Please design the sheet that keeps a transformer's core electrically apart from its steel clamp, while 23 kN squeezes them together.

Datum: mid-length of the clamp, at its lower edge. The clamp is a bent channel, 115 high, with outside corners of radius 10, so its flat web reaches from 10 to 105 high. The core yoke behind it is 626 long and reaches from -35 to 75.

Four M12 studs pass by the yoke: at ±323 along and 27 high, and at ±129 and 85 high. Insulating tubes, 20 outside, surround them between the two clamps and must not slip out past the sheet.

At one of the four places a copper strip, 25 wide and 1 thick, earths the core. It lies between yoke and clamp on the centre line, from 35 to 100 high, and must be squeezed as tightly as the sheet.

The sheet is varnished and baked with the core, and works hot in class 220 insulation. We need 1,200 a year, preferably all alike.

Aramid board suits class 220 and the bake. Over the 626 x 65 mm where the clamp's flat web and the yoke overlap, the squeeze is only 23,000 / 40,690 = 0.57 MPa.

The board is 1 mm thick, to match the earth strip, so both are gripped together. It measures 672 x 140 mm. It starts level with the yoke's edge at -35, and reaches 23 mm past each end and 30 mm above the yoke, so no edge of the core can touch the clamp.

The studs locate it through 13.5 mm holes, too small for the 20 mm tubes to pass. A notch 27 mm wide, open at the top and starting at 34 high, leaves 1 mm round the strip. The other three places don't need the notch, but it does no harm there, so one pattern serves all four.

Outline, holes and notch are cut in one stroke of a steel-rule die, which is cheap enough for 1,200 a year.

The part in OpenSCAD (millimetres):

```openscad
// Yoke insulation. Aramid board between yoke and clamp; it hangs on the studs and is notched for the earth strip.

$fn = 96;

CLEARANCE_HOLE = 13.5;  // M12
LEG_W = 110;
LEG_PITCH = 258;
WINDOW_H = 420;
CORE_W = 2 * LEG_PITCH + LEG_W;
CORE_H = WINDOW_H + 2 * LEG_W;
INSULATION_T = 1;
INSULATION_L = 672;
INSULATION_H = 140;
INSULATION_DROP = 35;
SLEEVE_D = 20;
COIL_H = 380;
BLOCK_ROOM = 55;
YOKE_BACK = CORE_H / 2 - COIL_H / 2 - BLOCK_ROOM;
STUDS = [
    for (p = [[CORE_W / 2 + SLEEVE_D / 2, 27], [LEG_PITCH / 2, YOKE_BACK + SLEEVE_D / 2]], side = [1, -1])
        [side * p[0], p[1]]
];
EARTH_BOLT_Z = 87;
EARTH_STRIP_W = 25;
EARTH_STRIP_L = 65;
EARTH_STRIP_END = 13;

module board_profile() {
    difference() {
        translate([-INSULATION_L / 2, -INSULATION_DROP])
            square([INSULATION_L, INSULATION_H]);
        for (p = STUDS)
            translate(p)
                circle(d = CLEARANCE_HOLE);
        translate([-(EARTH_STRIP_W + 2) / 2, EARTH_BOLT_Z + EARTH_STRIP_END - EARTH_STRIP_L - 1])
            square([EARTH_STRIP_W + 2, INSULATION_H]);
    }
}

module board() {
    translate([-INSULATION_T, 0, 0])
        rotate([90, 0, 90])
            linear_extrude(height = INSULATION_T)
                board_profile();
}

board();
```
